Each pedal of a motorized leg trainer turns freely on a pin that stands out from the crank. We need 1,200 pins a year.

Measured outward from the crank's outer face:
- The crank is 20 mm thick steel with an M12 thread right through.
- A loose spacer ring, 15.1 mm bore and 21 mm outside, fills 0 to 4 mm.
- A double-row bearing, 15 mm bore, sits from 4 to 19.9 mm. Its inner ring is 21.4 mm across, and only that ring may be touched.
- The patient's ankle is close by: stay within 30 mm of the crank.
- The foot loads the pedal with 430 N, 91 mm out from the crank's face.
- The crank turns both ways, up to 60 rpm, and the pin must not work loose.
- The workshop moves it to another hole now and then, with a common tool.

The foot bends the joint at the crank's face with 430 × 0.091 = 39 N m. An M12 thread shouldn't take that in bending, so the pin works as a clamp bolt: its head pulls bearing ring and spacer against the crank. At 25 kN the 21 mm spacer only starts to lift at about 100 N m. The thread then carries 25,000 / 84 mm² = 300 MPa, which calls for 42CrMo4.

For the clamping to work, the 15 mm seat must not reach the crank. It starts 3 mm out, inside the spacer, and ends under the head at 19.9 mm. The head is 21 mm across, just inside the inner ring's edge, and 7 mm high, so the pin ends at 26.9 mm. An 8 mm hexagon socket, 5 mm deep, takes a common key.

The thread is 16 mm long, so it stays inside the crank. It is set with thread lock, as the direction changes. The pin is turned with thread and seat in one set-up, so that they run true to each other.

The model, in CadQuery:

```python
"""Pedal pin."""

import math
import cadquery as cq

B3202 = (15, 35, 15.9)
PIN_THREAD, PIN_THREAD_L, PIN_COLLAR, PIN_HEAD_H, PIN_SPACER, PIN_SOCKET, PIN_SOCKET_DEPTH = 12, 16, 6, 7, 4, 8, 5


PEDAL_PIN = (B3202[0], PIN_SPACER + B3202[2])


def pin_profile(diameter, grip):
    r, seat, head = PIN_THREAD / 2, diameter / 2, (diameter + PIN_COLLAR) / 2
    step = [(r, PIN_SPACER - 1), (seat - 0.5, PIN_SPACER - 1), (seat, PIN_SPACER - 0.5)] * (seat > r)
    return [(0, -PIN_THREAD_L), (r - 1.2, -PIN_THREAD_L), (r, 1.2 - PIN_THREAD_L), *step, (seat, grip), (head, grip), (head, grip + PIN_HEAD_H - 1), (head - 1, grip + PIN_HEAD_H), (0, grip + PIN_HEAD_H)]


def make_pivot_pin(diameter, grip):
    """z = 0 is the crank's face; the head clamps inner rings and spacers against it with 25 kN, so that the thread isn't bent. It is set with thread lock, as the crank turns both ways."""
    top = cq.Workplane("XY", origin=(0, 0, grip + PIN_HEAD_H))
    pin = cq.Workplane("XZ").polyline(pin_profile(diameter, grip)).close().revolve(360, (0, 0, 0), (0, 1, 0))
    socket = top.polygon(6, PIN_SOCKET / math.cos(math.pi / 6)).extrude(-PIN_SOCKET_DEPTH)
    bore = top.circle(PIN_SOCKET / 2).extrude(-PIN_SOCKET_DEPTH - 0.5)
    return pin.cut(socket).cut(bore)


result = make_pivot_pin(*PEDAL_PIN)
```
